A servo needs 100,000 of these intermediate gears a year, each turning on a fixed 2 mm pin at 600 rpm and carrying 0.087 N m at stall (friction not counted). The pin rises from a plastic bridge that the gear has to clear: measured from the underside of the gear's wheel, the bridge is 7.7 mm across up to 1.7 mm, then a 4.3 mm boss goes up to 3.65 mm, where the gear rests. An 11-tooth pinion (module 0.3, shift +0.4) drives it from 9.6 mm away at -0.4 to 1.8 mm; on that same axis it drives a 36-tooth wheel (module 0.4, shift -0.4) at 6.1 to 8.4 mm, and between the two a 6.9 mm pinion turns from 1.8 mm up. All teeth have 20° pressure angle, and the cover begins at 8.6 mm.

Input and output lie 4.3 mm apart in height, with a fixed bridge in the way. I join them with a hollow drum. Its 8.4 mm cup clears the bridge by about 0.4 mm, and its 10 mm outside passes the neighbouring pinion by 1.1 mm.

The centre distances set the teeth: 64 - 11 = 53 on the wheel, 48 - 36 = 12 on the pinion. The wheel is 1.4 mm thick, so it stays 0.4 mm under the 6.9 mm pinion.

Stall puts 0.087 / 0.0024 = 36 N on the pinion's teeth, nearly 1,000 MPa on the flanks, which calls for case-hardened steel. Metal injection moulding forms wheel, drum, cup and both sets of teeth in one piece. The 2.03 mm bore is reamed and is 4.75 mm long, from the cup's floor to the top, which keeps the gear from tilting on its pin.

CAD program (CadQuery, mm):

```python
"""Second gear."""

from math import acos, cos, pi, radians, sin, tan
import cadquery as cq

DRAFT = 0.5


class Gear:
    def __init__(self, module, teeth, shift, pressure_angle=20, backlash=0.02):
        self.module = module
        self.teeth = teeth
        self.shift = shift
        self.pressure_angle = pressure_angle
        self.backlash = backlash

    @property
    def tip_d(self):
        return self.module * (self.teeth + 2 + 2 * self.shift)

    @property
    def root_d(self):
        return self.module * (self.teeth - 2.5 + 2 * self.shift)


SHIFT = 0.4
FINE_WHEEL = Gear(0.3, 53, -SHIFT, backlash=0.06)
PINION_2 = Gear(0.4, 12, SHIFT)
WHEEL_2_Z, WHEEL_2_W, DRUM_D, DRUM_H, CUP_D, CUP_DEPTH = 28.1, 1.4, 10.0, 5.7, 8.4, 3.65
TRAIN_TOP_Z = 36.5
GEAR_2_L = TRAIN_TOP_Z - WHEEL_2_Z
RUNNING_BORE = 2.03
BREAK, LEAD_IN = 0.1, 0.3


def polar(r, angle):
    return r * cos(angle), r * sin(angle)


def turned(*outline):
    """A half section through (diameter, z) corners, revolved about z."""
    return (
        cq.Workplane("XZ")
        .polyline([(d / 2, z) for d, z in outline])
        .close()
        .revolve(360, (0, 0, 0), (0, 1, 0))
    )


def flank(gear, low_d, high_d, steps):
    """(radius, half angle) along an involute flank; inside the base circle it runs radially."""
    alpha = radians(gear.pressure_angle)
    pitch_d = gear.module * gear.teeth
    base_d = pitch_d * cos(alpha)
    thick = gear.module * (pi / 2 + 2 * gear.shift * tan(alpha)) - gear.backlash
    points = []
    for k in range(steps + 1):
        d = low_d + (high_d - low_d) * k / steps
        angle = acos(min(base_d / d, 1))
        points.append((d / 2, thick / pitch_d + tan(alpha) - alpha - tan(angle) + angle))
    return points


def toothed(gear, z):
    """A gear's outline at height z with rounded roots, and a tooth on +x."""
    root_r, blend, pitch = gear.root_d / 2, gear.module / 3, 2 * pi / gear.teeth
    side = flank(gear, gear.root_d + 2 * blend, gear.tip_d, 5)
    heel = side[0][1] + blend / root_r
    fillet_r, fillet_a = root_r + 0.3 * blend, heel - 0.65 * blend / root_r
    outline = cq.Workplane("XY", origin=(0, 0, z)).moveTo(*polar(root_r, -heel))
    for k in range(gear.teeth):
        mid = k * pitch
        rising = [polar(r, mid - a) for r, a in side]
        falling = [polar(r, mid + a) for r, a in reversed(side)]
        outline = (
            outline.threePointArc(polar(fillet_r, mid - fillet_a), rising[0])
            .spline(rising[1:], includeCurrent=True)
            .threePointArc(polar(gear.tip_d / 2, mid), falling[0])
            .spline(falling[1:], includeCurrent=True)
            .threePointArc(polar(fillet_r, mid + fillet_a), polar(root_r, mid + heel))
            .threePointArc(polar(root_r, mid + pitch / 2), polar(root_r, mid + pitch - heel))
        )
    return outline.close()


def break_tips(d, z, size):
    """The ring that chamfers teeth that are d across, at their upper end z."""
    reach = 2 * size
    return turned((d - reach, z), (d + reach, z), (d + reach, z - 2 * size))


def teeth(gear, z0, z1):
    """Teeth from z0 to z1, where their tips are broken to slide into mesh."""
    return toothed(gear, z0).extrude(z1 - z0).cut(break_tips(gear.tip_d, z1, BREAK))


def second_gear_blank():
    # The hollow drum covers the plastic bridge and lifts the pinion to the 36-tooth wheel
    drum = turned(
        (0, WHEEL_2_W),
        (DRUM_D + BREAK, WHEEL_2_W),
        (DRUM_D, DRUM_H - LEAD_IN),
        (DRUM_D - 2 * LEAD_IN, DRUM_H),
        (0, DRUM_H),
    )
    mouth_d = CUP_D + 2 * CUP_DEPTH * tan(radians(DRAFT))
    cup = turned((0, 0), (mouth_d, 0), (CUP_D, CUP_DEPTH), (0, CUP_DEPTH))
    return (
        teeth(FINE_WHEEL, 0, WHEEL_2_W)
        .union(drum)
        .union(teeth(PINION_2, DRUM_H, GEAR_2_L))
        .cut(cup)
    )


blank = second_gear_blank()
z0 = CUP_DEPTH
z1 = GEAR_2_L

bore = turned(
    (0, z0),
    (RUNNING_BORE + 2 * BREAK, z0),
    (RUNNING_BORE, z0 + BREAK),
    (RUNNING_BORE, z1 - BREAK),
    (RUNNING_BORE + 2 * BREAK, z1),
    (0, z1),
)

result = blank.cut(bore)
```
